Each wheel drive of a robotic mower is bolted through the side wall of its tub, and two flat joints there must keep out splashed water and wet grass: wall to housing flange, and housing flange to bearing cap. Both flanges measure 56 × 72 mm with 8 mm corners and four M4 bolts at 26 × 58 mm about the axle's centre; a barrel of 47 mm passes through the first joint and a spigot of 38 mm through the second. The wall is plastic and must not be bent by the clamping, each joint has 0.85 mm left for its seal once tightened, and 40,000 seals are needed a year.

Two joints with the same flange and bolts can share one seal, so a single die serves all 40,000. The larger barrel sets the bore: 47.6 mm clears 47 mm, and the 38 mm spigot passes easily.

I take nitrile sheet, 1 mm thick, cut on a steel-rule die. Squeezed to 0.85 mm it gives 15 %, and a soft grade of about 40 Shore A keeps the bolts from bending the plastic wall. The outline follows the flange.

The narrowest sealing land lies midway along the two long edges: 28 - 23.8 = 4.2 mm. The bolt holes are 4.5 mm, the same clearance as in the flanges, and leave 4.7 mm to the nearest edge.

The part in CadQuery (millimetres):

```python
"""Drive gasket."""

import cadquery as cq

GASKET_T = 1
M4_CLEAR = 4.5
FLANGE_H, FLANGE_W, FLANGE_CORNER, FLANGE_BOLTS = 56, 72, 8, (26, 58)
MOUNT_HOLE = 47.6


def flange(thickness):
    return (
        cq.Workplane("XY")
        .box(FLANGE_H, FLANGE_W, thickness, centered=(True, True, False))
        .edges("|Z")
        .fillet(FLANGE_CORNER)
        .faces(">Z")
        .workplane(origin=(0, 0, thickness))
        .rarray(*FLANGE_BOLTS, 2, 2)
        .hole(M4_CLEAR)
    )


gasket = (
    flange(GASKET_T)
    .faces(">Z")
    .workplane(origin=(0, 0, GASKET_T))
    .hole(MOUNT_HOLE)
)

result = gasket
```
